Please design the cross member that holds the top of a stop post. Take the middle of the head as datum. The side plates' inner faces are 36 mm to either side, each plate 2.5 mm thick with a countersunk M4 hole on your axis.

The post stands upright at the middle. It is mild steel, 12 mm in diameter, and its forked top comes up from below with a slot 7.1 mm wide. The two are joined for good before they go into the head, and the post must not wander sideways.

An 8 mm cross pin, 69.5 mm straight below your axis, passes through the post's foot, so that a blow cannot swing the post and twist your piece. Between the two, a pair of links strikes the post through a soft bumper. Allow 150 N on your piece at the middle, level and square to its axis. An air cylinder's rod passes alongside, its surface never nearer than 7 mm to your axis. Dry and dusty; 400 a year.

The bar carries a sideways blow at its middle and is permanently joined to a steel post. Welding is the simplest joint for that, so the bar is S235. Free-cutting steel would turn faster but welds badly.

It is 10 mm round bar, 72 mm long between the plates, faced and tapped M4 at both ends. Its surface stays 2 mm clear of the cylinder's rod. At the middle a neck is turned to 7 mm over a length of 13.5 mm. The fork's 7.1 mm slot slides up over it, and the shoulders leave the 12 mm post only 0.75 mm to either side while it is welded.

The neck is the weak section. With 150 N at mid-span, the moment is 150 × 72 / 4 = 2,700 N mm. Over the neck's 33.7 mm³ that gives 80 MPa, well below the steel's yield. Zinc plating waits until after welding, since zinc would spoil the weld.

The model, in CadQuery:

```python
"""Post bar. Z runs along its axis from one side plate's inner face; the middle of the head is at z = 36."""

import math
import cadquery as cq

M4 = 4
M4_CORE = 3.3
TAP_DEPTH, DRILL_DEPTH = 9, 11.5
DRILL_POINT = 140
BREAK = 0.3  # lead-in on turned ends
INNER = 36  # middle to the inside of a side plate
SPACER_D = 10
NECK_L, NECK_D = 13.5, 7


def blind_hole(depth, drilled, d=M4, core=M4_CORE):
    """A tapped hole down from z = 0."""
    tip = drilled + core / 2 / math.tan(math.radians(DRILL_POINT / 2))
    return (
        cq.Workplane("XZ")
        .polyline([(0, 0), (0, -tip), (core / 2, -drilled), (core / 2, -depth), (d / 2, -depth), (d / 2, -BREAK), (d / 2 + BREAK, 0)])
        .close()
        .revolve(360, (0, 0, 0), (0, 1, 0))
    )


def cross_bar(d, length):
    """A round bar, tapped M4 in both ends."""
    hole = blind_hole(TAP_DEPTH, min(DRILL_DEPTH, length / 2 - 2))
    return (
        cq.Workplane("XY")
        .circle(d / 2)
        .extrude(length)
        .edges("%CIRCLE")
        .chamfer(BREAK)
        .cut(hole.translate((0, 0, length)))
        .cut(hole.rotate((0, 0, 0), (1, 0, 0), 180))
    )


neck = (
    cq.Workplane("XY", origin=(0, 0, INNER - NECK_L / 2))
    .circle(SPACER_D)
    .circle(NECK_D / 2)
    .extrude(NECK_L)
)

result = cross_bar(SPACER_D, 2 * INNER).cut(neck)
```
